- Slows fuel that surges along a flat diesel tank when a generator set is dragged or swung.
- The tank is a folded shell of 2.66 mm steel, closed later by a bottom plate. Inside it is 604.7 mm wide, 85.3 mm high and 1,455 mm long, with 2.7 mm radii along the top corners.
- Measured from one end of the tank, baffles stand at 570 and 970 mm. The engine's pick-up is at 330 mm, 11.5 mm above the floor; the filler is at 1,228 mm.
- Fuel must reach the pick-up down to that level, and air must pass along the roof while filling.
- The longest bay holds 22 kg of fuel. A dragged set stops at up to 0.6 g, which throws 130 N at the baffle.
- Always in diesel; no flakes may reach the filters.
- 800 a year.

A baffle has to block a wave and still let fuel through, because the filler and the pick-up are in different bays.

The plate fills the tank's section, 604.7 x 85.3 mm. Three 45 mm holes at 180 mm pitch, at mid-height, and four corners cut off by 25 mm open about 12 % of it. The holes end 20 mm above the floor. Below that, the bottom corner cuts carry the fuel on to the pick-up at 11.5 mm. The top cuts let air pass along the roof, and they clear the shell's bends.

It is laser-cut from the tank's own 2.66 mm S235 and welded into the upturned shell before the bottom goes on. Held by the roof weld alone, 555 mm long, the surge bends it with 130 × 43 / (555 × 2.66² / 6) = 9 MPa.

It gets no paint, only oil against rust until the tank is filled. Paint could come off in the fuel and block the filters.

The model, in CadQuery:

```python
"""Tank baffle."""

import cadquery as cq

FLOOR_T = 2.66
RAIL_T = 4.76
FLOOR_Z = 105
FLOOR_TOP = FLOOR_Z + FLOOR_T
TANK_Y0 = -265
TANK_Y1 = 345
TANK_Z = 203
TANK_UNDER = FLOOR_TOP + RAIL_T
TANK_FLOOR = TANK_UNDER + FLOOR_T
TANK_W = TANK_Y1 - TANK_Y0
TANK_H = TANK_Z - TANK_FLOOR

half, top, snipe = TANK_W / 2 - FLOOR_T, TANK_H - FLOOR_T, 25
baffle = (
    cq.Workplane("XY")
    .box(FLOOR_T, 2 * half, top, centered=(False, True, False))
    .edges("|X")
    .chamfer(snipe)
    .faces(">X")
    .workplane(centerOption="CenterOfBoundBox")
    .rarray(180, 1, 3, 1)
    .hole(45)
)

result = baffle
```
